Inside the hollow shaft of a tool-changing spindle, this bar links the ejector in front with a nut behind. Disc springs push the nut rearwards, so the bar pulls on the tool with 1.35 kN. Release pushes it forward with up to 1.45 kN.

Distances from the shaft's nose face, at the rearmost position:

- Ejector: rear face at 90 mm, M6 thread 17 deep. It must screw 1.5 mm either way along the bar, and a 5 mm jam screw follows in the same thread.
- Shaft: 8.2 mm passage from 90 to 94.
- Bush: from 94 to 100, with a hole 7.9 x 6.6 mm that must keep the bar from turning.
- Disc springs: 8.2 mm bore, from 100 to 197. They are 16 mm in outside diameter, in a 16.1 mm bore of the shaft.
- Nut: front face at 197, M6 thread 13.5 deep.

The bar travels 5 mm forward, 200 times a day. Cleaning air from a 1 mm jet must pass through it. Yearly: 1,500.

A hollow bar is weakest at its threads. The relief behind each M6 thread is 4.7 mm in diameter round a 2.5 mm bore. That leaves 12.4 mm². The pull gives 1,350 / 12.4 = 109 MPa there, the push 1,450 / 12.4 = 117 at the front. Hardened 42CrMo4 at 34 HRC breaks at about 1,050 MPa, so a single pull or push has a wide margin. Daily cycling has less, because a cut thread multiplies the swing by about 3.8. The pull alone swings 55 MPa either side of its mean: 55 x 3.8 = 209, against an endurance limit of about 320. The full push comes only when a holder sticks. At every change it would make the swing (109 + 117) / 2 = 113, or 429 at the thread, and the bar would crack in time. A holder that keeps sticking must therefore be cleaned or replaced.

**Air.** The bore has six times the jet's area, so it hardly throttles the flow.

**Body.** It is 7.8 mm in diameter, which leaves 0.2 mm a side inside the discs. The shaft's bore keeps them in line, with 0.05 mm a side, so they stay clear of the bar. The shoulders are 105.5 mm apart. The rear one seats on the nut; the front one stands 1.5 mm off the ejector, which is the adjustment asked for.

**Flats.** They are 6.5 mm across and 16 long. Over the full stroke and adjustment the bush covers 1 to 15 mm of them, so the bar never turns.

The bar is turned, drilled, milled, hardened and ground.

The part in build123d (millimetres):

```python
"""Drawbar. Its front shoulder is at z = 0, 91.5 mm behind the shaft's nose face, and z points rearwards.
The Z_ values count from 4 mm in front of the nose face."""

from build123d import *

BARREL_D = 80
NECK = 2
CAM_END = 90
STACK_SEAT = 94
ADJUST = 1.5
DRAWBAR_D, DRAWBAR_THREAD, DRAWBAR_ENDS, FLATS, FLATS_L, BLOW_D = 7.8, 6, (10.5, 12), 6.5, 16, 2.5
BUSH_L = 6
STACK_L = 97
Z_NOSE = 4
Z_STOP = Z_NOSE + CAM_END
Z_DRAWBAR = Z_STOP + ADJUST
Z_STACK = Z_NOSE + STACK_SEAT + BUSH_L
Z_DRAW_NUT = Z_STACK + STACK_L
DRAWBAR_L = Z_DRAW_NUT - Z_DRAWBAR
BASE, CUT = (Align.CENTER, Align.CENTER, Align.MIN), Mode.SUBTRACT


def revolved(*corners, mode=Mode.ADD):
    """Revolves a half section of (diameter, z) corners about Z; a third number chamfers its corner."""
    with BuildSketch(Plane.XZ) as half:
        Polygon(*[(d / 2, z) for d, z, *_ in corners], align=None)
        for d, z, size in [c for c in corners if len(c) == 3]:
            chamfer(half.vertices().sort_by_distance((d / 2, z))[0], size)
    revolve(half.sketch, Axis.Z, mode=mode)


def groove(inner, outer, z, width):
    revolved((inner, z - width / 2), (outer, z - width / 2), (outer, z + width / 2), (inner, z + width / 2), mode=CUT)


def flats(across, z, length):
    """Two flats, square to Y, which the bush keeps from turning."""
    with Locations(*[(0, side * (across + 4) / 2, z) for side in (1, -1)]):
        Box(BARREL_D, 4, length, align=BASE, mode=CUT)


front, rear = -DRAWBAR_ENDS[0], DRAWBAR_L + DRAWBAR_ENDS[1]
with BuildPart() as part:
    revolved((BLOW_D, front), (DRAWBAR_THREAD, front, 0.6), (DRAWBAR_THREAD, 0), (DRAWBAR_D, 0), (DRAWBAR_D, DRAWBAR_L), (DRAWBAR_THREAD, DRAWBAR_L), (DRAWBAR_THREAD, rear, 0.6), (BLOW_D, rear))
    for z in (-NECK / 2, DRAWBAR_L + NECK / 2):
        groove(DRAWBAR_THREAD - 1.3, BARREL_D, z, NECK)
    flats(FLATS, 0, FLATS_L)

result = part.part
```
